We need the back half of the case for a hand-held tape cleaner, 100,000 a year. In mm: x from the nozzle axis, y from the butt, z backward from the seam.

The front half brings 4.2 reel posts at (18.5, 24.5) and (18.5, 70.5), ending at z 4.5; a 2.0 tape post at (-4, 36), also to 4.5; a 2.3 dowel hole at (32.3, 48.5); a seam lip 0.65 x 0.7; screw pilots at (-2, 8.2) and (39, 8.2), and one at (9.7, 94.4) that ends at z 3.5; and 0.5 barbs at y 157.3, z 5 forward.

The tape rolls, up to 39 across and 3.4 wide, are centred on the seam and open at the back. The upper reel's pawl reaches radius 6.4 at z 6 and must be stopped every 11.25°. Two 2.0 tape pins on a slider, at (-2.6, 64.5) and (-1.2, 93), end at z 2 and travel 11 toward the butt. Screws are 1.7 x 8 with 3.2 heads. The nozzle, 6.5 wide and 10 deep, slides in the collar, which ends at y 168. Its 2.8 rod hooks into the slider, rests against a stop at y 141.5 and carries a 4.0 return spring, which needs a seat at y 106. The nozzle's rod brings 50 N against this half at y 149. A 1.4 tether leaves the collar on the seam at y 163, toward +x, with a 2.8 stud inside. The tape should be visible.

Since the rolls have no flange at the back, this half has to keep them flat. Two spoked rings stand at z 2.2, which is 0.5 behind the tape's edge. Spokes hold the roll as well as a disc would, with less plastic and a clearer view.

The piece is moulded in clear polycarbonate with 1.4 walls, parted at the seam. Round the upper post, 32 saw teeth give the 11.25° stops; their root radius of 6.5 leaves 0.1 to the pawl. Small bosses and rails at the same height as the rings keep the tape on its post and on the slider's pins.

A 2.2 dowel and a rebate with 0.1 of gap line up the halves. Screw holes are 1.9, with counterbored seats for the heads. The slim collar has no room for screws, so two loops, 6.6 wide with 1.2 legs, snap over the barbs. Steel that reaches up through the loops forms their windows, so no side core is needed. A 1.4 thick rib takes the 50 N.

CAD program (CadQuery, mm):

```python
"""Rear shell, lying on its back: x and y as in the brief, but z points forward from the seam, so the brief's depths are negative here."""

import cadquery as cq
from math import acos, asin, atan2, cos, degrees, dist, radians, sin, tan

DRAFT = 1
RIB_DRAFT = 0.6
PLAY = 0.2
FIT = 0.05
STROKE = 11
HALF, NECK_HALF, WALL, EDGE_R, INSIDE_R = 8, 7, 1.4, 1.5, 0.4
FLOOR = HALF - WALL
REEL_X, LOBE_R = 18.5, 24.5
SUPPLY, TAKE_UP, UPPER_LOBE = (REEL_X, LOBE_R), (REEL_X, 70.5), (REEL_X, 72.5)
LEFT, HEEL_Y, BLEND_R, WAIST_R, THROAT_R, SHOULDER_SLOPE = -7.5, 19, 18, 45, 12, 10
NECK_W, COLLAR_W = 9.5, 11.5
BODY_Y, NECK_Y, FLARE_Y, COLLAR_Y, TOP_Y = 103, 115, 144, 154, 168
EAR_W, EAR_Y, EAR_R, EAR_HALF, EAR_EDGE = 48, 2, 8.5, 4.5, 0.8
EAR_CORES, EAR_CORE_D = [(REEL_X + side * x, y) for side in (-1, 1) for x, y in ((17, 5.3), (21.8, 11.8))], 1.8
LIP_W, LIP_H, LIP_GAP = 0.65, 0.7, 0.1
LOOP_Y = 157.3
LOOP_W = 6.6
LOOP_X = COLLAR_W / 2 - 1.05
LOOP_LEG = 1.2
LOOP_BAR = 1.6
CATCH_Z = 5
MARK_D = 5
MARK_DEPTH = 0.08
MARK_R = 13.7
COLLAR_MARK_Y = 164
NECK_MARK_Y = 127
SCREW_HEAD = 3.2
CLEAR_D = 1.9
EAR_SCREWS, TOP_SCREW = [(REEL_X + side * 20.5, 8.2) for side in (-1, 1)], (9.7, 94.4)
EAR_SEAT, TOP_SEAT, TOP_JOINT, BOSS_D, SEAT_D = 3.7, 6.5, 3.5, 4, 5.8
DOWEL, DOWEL_D, DOWEL_L, DOWEL_BOSS = (32.3, 48.5), 2.2, 2.5, 4.6
RIB = 1.1
POST_D = 4.2
SPOKE_RING = (19.8, 21)
RAIL_X = -0.5
SEAT_Y = 106
STOP_Y = 141.5
CROSS_RIB_T = 1.4
END_STOP_H = 3
SEAT_RIB = (0, SEAT_Y - CROSS_RIB_T / 2)
TAPE_W = 3.4
TRACK = TAPE_W / 2 + 0.3
FLANGE_T = 1.2
DRUM_R = 10
DRUM_BORE = 8.8
HUB_R = 3.4
FLANGE_TOP = TRACK + FLANGE_T
RUB_Z, SPOKE_Z = FLANGE_TOP + 0.3, TRACK + PLAY  # tops of the backstop teeth and of the ribs behind the reels
GUIDE_POST, UPPER_BOSS, GUIDE_BOSS_R, LOWER_PIN = (-4, 36), (-4, 102.8), 2.3, (-2.6, 64.5)
GUIDE_R = 1
NOSE_AT = 70
FACE_LEAN = 26
CHECK = dict(teeth=32, root=6.5, gap=1)
TOOTH_H = 0.6
CHECK_RING = 7.4
ROD_D = 2.8
ROD_END = 160
NOZZLE_W = 6.5
NOZZLE_D = 10
END_Y = ROD_END - STROKE
ANCHOR_Y = 163
TETHER_D = 1.4
STUD_D = 2.8


def polar(r, angle, centre=(0, 0)):
    return centre[0] + r * cos(radians(angle)), centre[1] + r * sin(radians(angle))


def span(x0, x1, y0, y1, z=0):
    """A rectangle between limits."""
    return cq.Workplane(origin=((x0 + x1) / 2, (y0 + y1) / 2, z)).rect(abs(x1 - x0), abs(y1 - y0))


def ring(at, r0, r1, top, foot=-FLOOR):
    """A drafted round rib on a shell's floor; r0 = 0 gives a post."""
    lean = (top - foot) * tan(radians(RIB_DRAFT))
    profile = [(r0, foot), (r1, foot), (r1 - lean, top), (r0 and r0 + lean, top)]
    return cq.Workplane("XZ").polyline(profile).close().revolve(360, (0, 0, 0), (0, 1, 0)).translate((*at, 0))


def face_angle(r, root):
    """The angle at which a tooth's working face crosses radius r; the face stands square to its pawl."""
    return NOSE_AT - degrees((root - r) * tan(radians(FACE_LEAN)) / r)


def ratchet(teeth, root, gap):
    """The corners of the room inside a ring of saw teeth, which stops a pawl that points clockwise."""
    crest = root - TOOTH_H
    tooth = [(crest, face_angle(crest, root) - 0.8), (crest, face_angle(crest, root)), (root, NOSE_AT), (root, NOSE_AT + gap + 1.2)]
    return [polar(r, a - gap + k * 360 / teeth) for k in range(teeth) for r, a in tooth]


def outline(inset=0):
    """The case at its seam."""
    heel, crown = (LEFT, HEEL_Y), polar(LOBE_R, 90 - SHOULDER_SLOPE, UPPER_LOBE)
    throat = (NECK_W / 2, crown[1] + (crown[0] - NECK_W / 2) * tan(radians(SHOULDER_SLOPE)))
    touch = polar(LOBE_R, 180 + degrees(atan2(LOBE_R - HEEL_Y, REEL_X - LEFT) + acos(LOBE_R / dist(heel, SUPPLY))), SUPPLY)
    right = [(NECK_W / 2, FLARE_Y), (COLLAR_W / 2, COLLAR_Y), (COLLAR_W / 2, TOP_Y)]
    left = [*[(-x, y) for x, y in right[::-1]], (-NECK_W / 2, NECK_Y), (LEFT, BODY_Y), heel]
    # the waist's arc touches both lobes
    reach = LOBE_R + WAIST_R
    turn = degrees(asin((UPPER_LOBE[1] - SUPPLY[1]) / 2 / reach))
    waist = (REEL_X + reach * cos(radians(turn)) - WAIST_R, (SUPPLY[1] + UPPER_LOBE[1]) / 2)
    path = (
        cq.Workplane()
        .moveTo(*touch)
        .threePointArc((REEL_X, SUPPLY[1] - LOBE_R), polar(LOBE_R, turn, SUPPLY))
        .threePointArc(waist, polar(LOBE_R, -turn, UPPER_LOBE))
        .threePointArc((REEL_X + LOBE_R, UPPER_LOBE[1]), crown)
        .polyline([throat, *right, *left], includeCurrent=True)
        .close()
    )
    plan = cq.Face.makeFromWires(path.val())
    for corner, radius in [(throat, THROAT_R), *[(at, BLEND_R) for at in right[:2] + left[1:]]]:
        vertex = min(plan.Vertices(), key=lambda v: dist(v.toTuple(), (*corner, 0)))
        plan = plan.fillet2D(radius, [vertex])
    wire = plan.outerWire()
    return wire.offset2D(-inset, "intersection")[0] if inset else wire


def form(inset=0):
    """Half of the case from the seam up, solid; with an inset, the room inside it."""
    plan = cq.Sketch().face(outline(inset))
    if inset:  # thicker cheeks guide the nozzle
        for side in (1, -1):
            cheek = span(side * (NOZZLE_W / 2 + PLAY), side * COLLAR_W, END_Y - CROSS_RIB_T, TOP_Y)
            plan = plan.face(cheek.val(), mode="s")
    # the neck is thinner than body and collar
    face = [(-1, HALF), (BODY_Y, HALF), (NECK_Y, NECK_HALF), (FLARE_Y, NECK_HALF), (COLLAR_Y, HALF), (TOP_Y + 1, HALF)]
    corners = [*[(y, z - inset) for y, z in face], (TOP_Y + 1, 2 * HALF), (-1, 2 * HALF)]
    profile = (
        cq.Sketch()
        .polygon([*corners, corners[0]])
        .vertices(cq.selectors.BoxSelector((BODY_Y - 1, 0, -1), (COLLAR_Y + 1, HALF + 1, 1)))
        .fillet(3 * BLEND_R)
    )
    above = cq.Workplane("YZ", origin=(-2 * LOBE_R, 0, 0)).placeSketch(profile).extrude(4 * LOBE_R)
    half = cq.Workplane().placeSketch(plan).extrude(HALF + 1, taper=DRAFT).cut(above)
    rim = half.edges("not |X").filter(lambda e: e.BoundingBox().zmin > NECK_HALF - inset - 0.1)
    if inset:
        return rim.filter(lambda e: e.Center().y < FLARE_Y).fillet(INSIDE_R)
    return rim.fillet(EDGE_R)


def openings():
    """The collar's mouth, and the seat of the tether's stud."""
    width, depth, flare = NOZZLE_W + PLAY, 4 * WALL, 2 * HALF * tan(radians(DRAFT))
    mouth = (
        cq.Workplane(origin=(0, TOP_Y, -(NOZZLE_D + PLAY) / 2))
        .rect(width, depth)
        .workplane(offset=HALF)
        .rect(width + flare, depth + flare)
        .loft()
    )
    stud = cq.Workplane("YZ", origin=(0, ANCHOR_Y, 0)).circle((STUD_D + PLAY) / 2).extrude(LOOP_X)
    tether = cq.Workplane("YZ", origin=(0, ANCHOR_Y, 0)).circle((TETHER_D + PLAY) / 2).extrude(COLLAR_W)
    return mouth.union(stud).union(tether)


def half_shell():
    """What both shells share, lying open side up: wall, screw ears, mouth, spring seat and stops."""
    ear_plan = (
        cq.Sketch()
        .face(span(REEL_X - EAR_W / 2, REEL_X + EAR_W / 2, EAR_Y, SUPPLY[1]).val())
        .vertices("<Y")
        .fillet(EAR_R)
    )
    ears = cq.Workplane().placeSketch(ear_plan).extrude(EAR_HALF, taper=DRAFT).faces(">Z").edges().fillet(EAR_EDGE)
    ears = ears.cut(cq.Workplane().pushPoints(EAR_CORES).circle(EAR_CORE_D / 2).extrude(EAR_HALF - WALL, taper=DRAFT))

    shell = form().mirror("XY").union(ears.mirror("XY")).cut(form(WALL).mirror("XY")).cut(openings())

    # spring seat and rest stop, from wall to wall on both sides of the tape's track
    for rib in (
        span(LEFT + WALL, NECK_W / 2, SEAT_Y - CROSS_RIB_T, SEAT_Y, -FLOOR - 0.1),
        span(1 - NECK_W / 2, NECK_W / 2 - 1, STOP_Y, STOP_Y + CROSS_RIB_T, -FLOOR - 0.1),
    ):
        shell = shell.union(rib.extrude(FLOOR + 0.1 - TRACK, taper=RIB_DRAFT))
    # end stop of the stroke
    shell = shell.union(span(-NECK_W / 2, NECK_W / 2, END_Y - CROSS_RIB_T, END_Y, -FLOOR - 0.1).extrude(END_STOP_H))
    # guide rib for the nozzle
    shell = shell.union(span(-RIB / 2, RIB / 2, END_Y, TOP_Y - WALL / 2, -FLOOR).extrude(FLOOR - (NOZZLE_D + PLAY) / 2))

    mark = cq.Workplane().cylinder(2 * MARK_DEPTH, MARK_D / 2)
    flare = degrees(atan2(NECK_HALF - HALF, COLLAR_Y - FLARE_Y))
    return (
        shell.cut(mark.translate((0, COLLAR_MARK_Y, -HALF)))
        .cut(mark.rotate((0, 0, 0), (1, 0, 0), flare).translate((0, (FLARE_Y + COLLAR_Y) / 2, -(NECK_HALF + HALF) / 2)))
        .cut(cq.Workplane(origin=(0, NECK_MARK_Y, WALL - NECK_HALF)).cylinder(2 * MARK_DEPTH, MARK_D / 4))
    )


def lip(gap=0):
    """The stepped lip along the seam, as a band; with a gap, its rebate."""
    return (
        cq.Sketch()
        .face(outline(WALL - LIP_W - gap))
        .face(outline(WALL + gap), mode="s")
        .face(span(-COLLAR_W, COLLAR_W, FLARE_Y - 1 + gap, TOP_Y).val(), mode="s")
    )


def loop_window(side):
    """A snap loop's window, and the groove in the wall through which it is moulded."""
    height = CATCH_Z + HALF
    lean = height * tan(radians(RIB_DRAFT))
    reach = LOOP_W / 2 - LOOP_LEG + lean
    return span(
        side * (LOOP_X + 0.03 - lean), side * (COLLAR_W / 2 + 1 + lean), LOOP_Y - reach, LOOP_Y + reach, -HALF
    ).extrude(height, taper=RIB_DRAFT)


shell = half_shell().cut(cq.Workplane().placeSketch(lip(LIP_GAP)).extrude(-LIP_H - LIP_GAP))

rim = sum(SPOKE_RING) / 2
for at, hub in ((SUPPLY, HUB_R - RIB / 2), (TAKE_UP, DRUM_R - RIB / 2)):  # spoked rings keep the rolls flat
    spokes = (
        cq.Workplane(origin=(*at, -FLOOR))
        .polarArray((hub + rim) / 2, 45, 360, 4)
        .rect(rim - hub, RIB)
        .extrude(FLOOR - SPOKE_Z, taper=RIB_DRAFT)
    )
    shell = shell.union(ring(at, *SPOKE_RING, -SPOKE_Z)).union(ring(at, POST_D / 2, HUB_R, -SPOKE_Z)).union(spokes)
shell = shell.union(ring(TAKE_UP, DRUM_BORE, DRUM_R, -SPOKE_Z))

# backstop teeth
shell = shell.union(
    cq.Workplane(origin=(*TAKE_UP, -FLOOR))
    .circle(CHECK_RING)
    .polyline(ratchet(**CHECK))
    .close()
    .extrude(FLOOR - RUB_Z)
)

# a rail behind each of the slider's pins keeps the tape on it
upper_rail = span(RAIL_X - RIB / 2, RAIL_X + RIB / 2, TAKE_UP[1] + 7, SEAT_Y - 1, -FLOOR - 0.1)
lower_rail = (
    cq.Workplane(origin=(*LOWER_PIN, -FLOOR - 0.1))
    .polyline([(-RIB / 2, -STROKE - 4), (RIB / 2, -STROKE - 4), (RIB / 2, -1.5), (1.7, -1.5), (1.7, 2), (-RIB / 2, 2)])
    .close()
)
for rail in (upper_rail, lower_rail):
    shell = shell.union(rail.extrude(FLOOR + 0.1 - SPOKE_Z, taper=RIB_DRAFT))

for at in (GUIDE_POST, UPPER_BOSS):  # these bound the clean tape; the lower takes the post's end
    shell = shell.union(ring(at, GUIDE_R, GUIDE_BOSS_R, -SPOKE_Z))

# saddle that keeps the rod in the slider's fork
shell = shell.union(
    cq.Workplane(origin=(*SEAT_RIB, -FLOOR - 0.1))
    .rect(ROD_D - PLAY, CROSS_RIB_T)
    .extrude(FLOOR - ROD_D / 2, taper=RIB_DRAFT)
)

shell = (
    shell.union(ring(DOWEL, 0, DOWEL_BOSS / 2, 0))
    .union(ring(DOWEL, 0, DOWEL_D / 2, DOWEL_L, foot=0))
    .union(ring(TOP_SCREW, 0, SEAT_D / 2, -TOP_JOINT))
)

# web from the screw's seat to the wall
shell = shell.union(
    span(-BOSS_D / 2, BOSS_D / 2, 0, BOSS_D + 0.3)
    .extrude(FLOOR - TOP_JOINT - PLAY)
    .rotate((0, 0, 0), (0, 0, 1), -25)
    .translate((*TOP_SCREW, -FLOOR))
)

# core of the dowel's boss
shell = shell.cut(cq.Workplane(origin=(*DOWEL, -HALF)).circle(DOWEL_D / 2).extrude(FLOOR))

for places, face, seat in (([TOP_SCREW], HALF, TOP_SEAT), (EAR_SCREWS, EAR_HALF, EAR_SEAT)):
    for radius, depth in ((CLEAR_D / 2, HALF), (SCREW_HEAD / 2 + 2 * FIT, face - seat)):
        shell = shell.cut(cq.Workplane(origin=(0, 0, -face)).pushPoints(places).circle(radius).extrude(depth))

shell = shell.cut(
    cq.Workplane(origin=(0, 0, -FLOOR))
    .pushPoints([(x, y + side * MARK_R) for x, y in (SUPPLY, TAKE_UP) for side in (1, -1)])
    .circle(MARK_D / 2)
    .extrude(-MARK_DEPTH)
)

for side in (1, -1):  # snap loops close the collar
    loop = span(side * LOOP_X, side * COLLAR_W / 2, LOOP_Y - LOOP_W / 2, LOOP_Y + LOOP_W / 2)
    shell = shell.union(loop.extrude(CATCH_Z + LOOP_BAR, taper=RIB_DRAFT)).cut(loop_window(side))

result = shell
```
